Two discs under a window cleaning robot each turn a round cloth pad on the glass and let the suction air rise into the body. Needed: 200,000 a year. Heights are from the glass and radii from the shaft's axis, in mm.

- Drive: a steel sleeve 11.2 across, from height 12 to 23, with a hexagon 14.5 across flats from 13.8 to 18.3. A stall brings 2.5 N m.
- Pad ring: its top is at 7.8, outward from radius 55.5. It carries 72 pointed teeth, up to 11.6, at radius 56.4 to 58.5, and six catches whose barbs reach in to radius 60.45 at height 14.2. The user pushes it on at any angle.
- Air: goes up into a recess of radius 35.4 in the body, whose underside is at 21. A silicone lip ring with a bore of 69 seals the gap.
- Suction is 2,750 Pa, and everything is wet with glass cleaner.

The ring must drive from any angle, so the disc repeats itself all the way round. Twelve long ribs and twelve short ones stand 15° apart, which is three pitches of the ring's teeth, so all 24 drop into gaps together. Their lower edges are pointed to find those gaps. At a stall each carries 2.5 / 0.0575 / 24 = 1.8 N. A bead at radius 61 runs round the whole edge, and the barbs catch 0.55 mm behind it.

I mould the disc in unfilled PBT round the steel sleeve. The hexagon then loads the plastic with about 21 MPa at a stall, and PBT yields at about 50 MPa. ABS would bear that only while it is dry. It shrinks by about 0.5% on the sleeve, which leaves a standing pull of 0.005 × 2,300 = 12 MPa round the hub, and under such a pull the alcohol and surfactants of glass cleaner crack ABS. They don't crack PBT. The sleeve is preheated, and the mould is cut for PBT's larger shrinkage, about 1.8%; the model below has the disc's finished sizes. That shrinkage also grips the sleeve, so the PBT hub starts under a higher pull than an ABS one would; but PBT yields only at a stretch of about 3.5%, and the pull fades as it creeps. Sample discs must still take the 2.5 N m after weeks in glass cleaner.

The dish is 1.6 mm thick and stepped, and the ribs stiffen it against the suction. Between radius 20 and 33.4 it is open, with the long ribs as spokes. Outside the openings stands a collar of radius 35.3, which stretches the lip ring by 2.3% so that it stays on without glue.

The model, in CadQuery:

```python
"""Disc."""

import math
import cadquery as cq

RIB = 1.8
DRAFT = 0.75
DISC_R, DISC_T, DISC_RIM_Z, DISC_EDGE_Z, DISC_TOP, DISC_STEP_R = 61, 1.6, 7.8, 13.6, 15.6, 47
BEAD, BEAD_Z = 0.7, 13                  # a bead runs all round the disc's edge, so that the pad ring clips on at any angle
PORT_R = 33.5
COLLAR_R, COLLAR_TOP, HUB_R, HUB_Z, WEB_R, DISC_RIBS, RIB_KNEE_R = PORT_R + RIB, 19.8, 10.2, 12.3, 20, 12, 42
SLEEVE_D = 11.2
SLEEVE_AF = 14.5


def section(*points, plane="XZ"):
    """A closed section through points (r, z)."""
    return cq.Workplane(plane).polyline(points).close()


def rise(x0, x1, width, root, tip):
    """Extrudes a rib's plan from the height root to the height tip; it narrows toward the tip by the draft."""
    way = (0, 0, 1 if tip > root else -1)
    plane = cq.Plane(origin=((x0 + x1) / 2, 0, root), xDir=(1, 0, 0), normal=way)
    return cq.Workplane(plane).rect(x1 - x0, width).extrude(abs(tip - root), taper=DRAFT)


def peg(d, root, tip):
    """A round boss, or the hole of a core pin: d across at the tip, and wider toward the root by the draft."""
    height = abs(tip - root)
    wide = d / 2 + height * math.tan(math.radians(DRAFT))
    way = cq.Vector(0, 0, 1 if tip > root else -1)
    return cq.Workplane(obj=cq.Solid.makeCone(wide, d / 2, height, cq.Vector(0, 0, root), way))


HEXAGON_Z = (HUB_Z + 1.5, COLLAR_TOP - 1.5)


def hexagon():
    return (
        cq.Workplane("XY", origin=(0, 0, HEXAGON_Z[0]))
        .polygon(6, SLEEVE_AF / math.cos(math.radians(30)))
        .extrude(HEXAGON_Z[1] - HEXAGON_Z[0])
        .edges("|Z").fillet(1)
    )


def dish(depth):
    """The stepped dish of a disc, or the room under it."""
    wall = DISC_R - BEAD - depth
    return section((0, DISC_RIM_Z), (wall, DISC_RIM_Z), (wall - 0.1, DISC_EDGE_Z - depth), (DISC_STEP_R - depth, DISC_EDGE_Z - depth),
                   (DISC_STEP_R - 0.2 - depth, DISC_TOP - depth), (0, DISC_TOP - depth)).revolve()


def point_rib(rib):
    """Gives the lower edge of a rib its point, which finds a gap in the pad ring's crown."""
    z = DISC_RIM_Z + 0.1
    return rib.intersect(
        section((0, z), (2, z + 2), (2, COLLAR_TOP), (-2, COLLAR_TOP), (-2, z + 2), plane="YZ").extrude(DISC_R)
    )


def make_disc():
    """A ribbed suction dish; the air rises between the spokes round its hub, and its ribs drive the pad ring.
    Unfilled PBT, moulded round the preheated sleeve; drawn at its finished size, so the mould adds the shrinkage."""
    roof, pitch, wall = DISC_TOP - DISC_T, 360 / DISC_RIBS, DISC_R - BEAD

    rib = (
        rise(HUB_R - 1, wall - 0.8, 1.4, roof, DISC_RIM_Z)
        .union(rise(HUB_R - 1, PORT_R + 0.9, 1.4, roof, COLLAR_TOP - 1))
        .cut(section((0, 0), (RIB_KNEE_R, 0), (RIB_KNEE_R, DISC_RIM_Z), (HUB_R, HUB_Z + 0.3), (0, HUB_Z + 0.3)).revolve())
        .cut(section((DISC_STEP_R - 0.8, DISC_EDGE_Z - 0.8), (DISC_R, DISC_EDGE_Z - 0.8),
                     (DISC_R, DISC_TOP), (DISC_STEP_R - 0.8, DISC_TOP)).revolve())
    )
    rib = point_rib(rib)
    short_rib = point_rib(rise(DISC_STEP_R - 1, wall - 0.8, 1.36, DISC_EDGE_Z - 0.8, DISC_RIM_Z))

    disc = (
        dish(0)
        .union(section((wall - 1, DISC_RIM_Z), (wall, DISC_RIM_Z), (wall + 0.1, BEAD_Z - 1.5), (DISC_R, BEAD_Z),
                       (DISC_R, DISC_EDGE_Z), (wall - 1, DISC_EDGE_Z)).revolve())
        .cut(dish(DISC_T))
        .union(peg(2 * COLLAR_R - 0.1, DISC_TOP, COLLAR_TOP))
        .cut(peg(2 * PORT_R - 0.2, COLLAR_TOP, roof))
        .union(peg(2 * WEB_R, roof, DISC_TOP))      # a web keeps the spokes short
        .union(peg(2 * HUB_R, roof, COLLAR_TOP))
        .union(peg(2 * HUB_R, roof, HUB_Z))
    )
    for i in range(DISC_RIBS):
        disc = disc.union(rib.rotate((0, 0, 0), (0, 0, 1), i * pitch))
        disc = disc.union(short_rib.rotate((0, 0, 0), (0, 0, 1), (i + 0.5) * pitch))

    sleeve = cq.Workplane("XY", origin=(0, 0, HUB_Z)).circle(SLEEVE_D / 2).extrude(COLLAR_TOP - HUB_Z)
    return disc.cut(sleeve).cut(hexagon())


result = make_disc()
```
